A lifting attachment parks on three casters. Two sit under its side cabinets; the third sits midway between them and has nothing to bolt to. That is your piece.

Take the third caster's centre as datum. The cabinet floors are 10 mm steel plates, level with each other, with edges 135 mm to the left and right. They run well past the caster to the rear and end 115 mm ahead of it. The caster's top plate is 135 mm long and 110 mm wide, with M10 screws at ±52.5 mm lengthwise and ±40 mm across, put in from below. Parked, it carries about 680 kg.

Wet ground, 40 pieces a year.

The load sits in the middle of a 270 mm gap, so this is a short beam. A flat S355 plate, 10 mm thick, fills the gap and is welded edge to edge with the floors, which leaves the underside level for the caster.

The plate runs from 75 mm behind the caster's centre, 7.5 mm past its top plate, to the floors' front end at 115 mm. That makes it 190 mm wide as a beam. With 6.7 kN spread over the caster's 110 mm, the moment is 6.7 × (270/4 - 110/8) = 0.36 kNm. The section modulus is 190 × 10² / 6 = 3,170 mm³, so the stress is 114 MPa, about a third of yield.

It is laser-cut with four holes tapped M10. The thickness gives each thread a full diameter, so no nuts are needed on top.

The model, in CadQuery:

```python
"""Caster bridge. x points forward, with the third caster's centre at x = 410, y = 0; z = 0 is the middle of the plate's thickness."""

import cadquery as cq

FRONT = 525
RAIL = (50, 100, 6)
RAIL_Y = 160
FLOOR_T = 10
INNER = RAIL_Y - RAIL[0] / 2
CASTERS = [(90, -455, -20), (90, 455, -20), (410, 0, 150)]  # x, y, heading
CASTER_HOLES = [(x, y) for x in (-52.5, 52.5) for y in (-40, 40)]


def make_caster_bridge():
    x = CASTERS[2][0]
    back = x - 75
    return (
        cq.Workplane("XY")
        .box(FRONT - back, 2 * INNER, FLOOR_T)
        .translate(((back + FRONT) / 2, 0, 0))
        .copyWorkplane(cq.Workplane("XY", origin=(0, 0, FLOOR_T / 2)))
        .pushPoints([(x + u, v) for u, v in CASTER_HOLES])
        .hole(10)
    )


result = make_caster_bridge()
```
